- Two of these run front to rear across a dock's equipment bay. An electrical tray rests on them and slides out along them.
- Tray and contents: about 20 kg, shared by the two.
- The bay's front and rear walls slope at 45° and close downward. At the level of the tray's underside, which is the datum, they stand 625.8 apart inside. They are 1.5 mm steel. The tray slides out through the service door's opening in the rear wall. Across both bearers, the opening's lower edge lies 6.9 below the datum at the wall's inner face.
- The tray is held by M5 screws from above, 290 each side of the middle. Nobody can reach under the bearer to hold a nut.
- Nothing may stand above the datum. Below it there is at least 100 of free height.
- Damp air, some condensation.
- Needed: 300 a year.

A tray that slides needs a flat, straight track, and the bay's thin slopes need a broad joint. Rolled 30 x 30 x 3 steel angle gives both with no tooling. It is sawn to length and welded to the bay's steel.

One leg lies flat with its face at the datum, and the other hangs down as the beam's web. Both ends are cut at 45°. At the front the whole section below its rounded upper edge meets the slope. At the rear the flat leg ends free in the door's opening, and only the web meets the wall, over 33 mm along the slope. Welded on both sides with a 1 mm throat, that carries half the tray at 98 / (2 x 33 x 1) = 1.5 MPa in shear. The load lies 13.5 mm beside the web's middle, and with the two welds 4 mm apart its twist adds about 98 x 13.5 / (4 x 33 x 1) = 10 MPa, which is still little for steel. Left as sawn, the flat leg's upper edge at the rear would be a sharp 45° corner where hands and the tray pass, so it is rounded to 1 mm. The two bearers lie turned end for end, so both ends are rounded; at the front this leaves a groove 2.4 wide and 1.7 deep, in which the weld stays below the datum. The upper face is 625.8 long as sawn, and 620.9 between the roundings.

Half the tray, 98 N, at mid-span gives 98 x 626 / 4 = 15.3 N m. With a section modulus of about 650 mm³ that is 24 MPa, so a lighter section would also carry it. The 30 mm leg leaves room for the fixings.

Two 6.4 holes at ±290, in the middle of the flat leg, take M5 clinch nuts from below. The screws then need a tool from above only.

CAD program (build123d, mm):

```python
"""Bearer, drawn upside down: z = 0 is its upper face, at the datum, and z points down. x runs along it."""

import math
from build123d import *

BAY_W = 1100
BAND_Z = 565
FLOOR_Z = 135
SHELL_T = 1.5
BEARER = 30
BEARER_T = 3
BEARER_Z = 330
BEARER_HOLE = 290
BEARER_R = 1  # on the upper edge of each end: either may lie in the door's opening
BAY_Y = BAY_W / 2
FLOOR_Y = BAY_Y - (BAND_Z - FLOOR_Z)
BEARER_L = 2 * (FLOOR_Y + BEARER_Z - FLOOR_Z - SHELL_T * math.sqrt(2))
CLINCH = {4: 5.4, 5: 6.4}
HANG = (Align.CENTER, Align.CENTER, Align.MAX)
BEARER_NUTS = [(u, BEARER / 2) for u in (-BEARER_HOLE, BEARER_HOLE)]


def holes(points, d, deep=None, plane=Plane.XY, sunk=None):
    """Holes from a plane into the piece being built: through all, or so deep."""
    with BuildPart(mode=Mode.PRIVATE) as drills:
        with Locations(*[plane.location * Pos(*p) for p in points]):
            Cylinder(d / 2, deep or 100, align=HANG if deep else Align.CENTER)
            if sunk:
                Cone(0, sunk / 2, sunk / 2, align=HANG)
    return drills.part


with BuildPart() as bearer:
    with BuildSketch(Plane.YZ):
        Polygon((0, 0), (BEARER, 0), (BEARER, BEARER_T), (BEARER_T, BEARER_T), (BEARER_T, BEARER), (0, BEARER), align=None)
    extrude(amount=BEARER_L / 2, both=True)
    for s in (-1, 1):
        split(bisect_by=Plane((s * BEARER_L / 2, 0, 0), z_dir=(-s, 0, -1)))
    fillet(bearer.edges().filter_by(Axis.Y).group_by(Axis.Z)[0], BEARER_R)
    add(holes(BEARER_NUTS, CLINCH[5]), mode=Mode.SUBTRACT)

result = bearer.part
```
